Each end of a small hydraulic damper in a robot's wheel suspension needs an anchor under a flat metal sheet; 8,000 anchors are needed a year. The damper's eye is 15.6 mm wide and 12 mm across, and turns on a 6 mm shoulder screw with a 25 mm shoulder and a lock nut. The screw's axis lies parallel to the sheet, 10 mm from it. The sheet has two 5.5 mm holes, 13 mm apart, 15 mm behind that axis. The damper leaves forward at about 36 degrees from square to the sheet, swings some 17 degrees in all at one end and 29 at the other, whose sheet tilts with the wheel, and may pass the sheet's edge. On a door sill it pulls or pushes with about 125 N.

A pin held at one end only would bend and work loose, so the lug is a clevis that holds it on both sides of the eye. Each cheek is 4.5 mm thick and takes 63 N, or 2.3 MPa on the 6 mm pin.

The whole outline, slot included, is one constant section. At 8,000 a year I extrude it in 6061-T6 and saw it into 20 mm lengths, which leaves only drilling, reaming and tapping. The slot is open at the front and at both sawn faces, so the damper can leave toward either side and swing freely.

The slot is 16 mm wide, 0.4 mm more than the eye, and reaches 9 mm behind the pin's axis, 3 mm clear of the eye. The body is 25 mm wide to match the screw's shoulder. The pin's bore is reamed through both cheeks in one pass. Two M5 threads run right through, so the lug can be fixed by either face.

The model, in build123d:

```python
"""Damper lug. A clevis that carries the damper's pin on both sides of the eye. One hangs under a sheet at each end of the damper. The origin lies on the pin's axis, midway between the cheeks; y points forward, and the sheet lies on the face at z = 10."""

import math
from build123d import *

def pair(x, y):
    return [(-x, y), (x, y)]


EYE_PIN = 6
EYE_GAP = 16
LUG_W, LUG_H, LUG_NOSE, LUG_THROAT, LUG_BACK = 25, 20, 8, 9, 21  # a clevis; its lengths start at the pin
LUG_HOLES = pair(6.5, -(LUG_THROAT + LUG_BACK) / 2)


def outline(points):
    """A face through corners (x, y) or (x, y, radius)."""
    spots = [Vector(*p[:2]) for p in points]
    radii = [p[2] if len(p) > 2 else 0 for p in points]
    if sum(a.cross(b).Z for a, b in zip(spots, spots[1:] + spots[:1])) < 0:
        spots, radii = spots[::-1], radii[::-1]
    corners = []
    for before, here, after, r in zip(spots[-1:] + spots, spots, spots[1:] + spots[:1], radii):
        u, v = (before - here).normalized(), (after - here).normalized()
        half = math.radians(u.get_angle(v)) / 2
        reach = r / math.tan(half)
        corners.append((here + u * reach, here + (u + v).normalized() * (r / math.sin(half) - r), here + v * reach) if r else (here,))
    edges = []
    for corner, following in zip(corners, corners[1:] + corners[:1]):
        if len(corner) == 3:
            edges.append(Edge.make_three_point_arc(*corner))
        if (corner[-1] - following[0]).length > 1e-6:
            edges.append(Edge.make_line(corner[-1], following[0]))
    return Face(Wire(edges))


def holes(spots, d, start, end, plane=Plane.XY):
    """Plain holes in the part that is being built."""
    add([Solid.make_cylinder(d / 2, end - start, Plane(plane.from_local_coords((*p, start)), z_dir=plane.z_dir)) for p in spots], mode=Mode.SUBTRACT)


def lug_section():
    half = [(LUG_W / 2, -LUG_BACK, 1), (LUG_W / 2, LUG_NOSE, 1), (EYE_GAP / 2, LUG_NOSE, 1), (EYE_GAP / 2, -LUG_THROAT, 2)]
    return outline(half + [(-x, y, r) for x, y, r in half[::-1]])


with BuildPart() as lug:
    with BuildSketch():
        add(lug_section())
    extrude(amount=LUG_H / 2, both=True)
    holes(LUG_HOLES, 5, -LUG_H, LUG_H)
    holes([(0, 0)], EYE_PIN + 0.03, -LUG_W, LUG_W, Plane.YZ)

result = lug.part
```
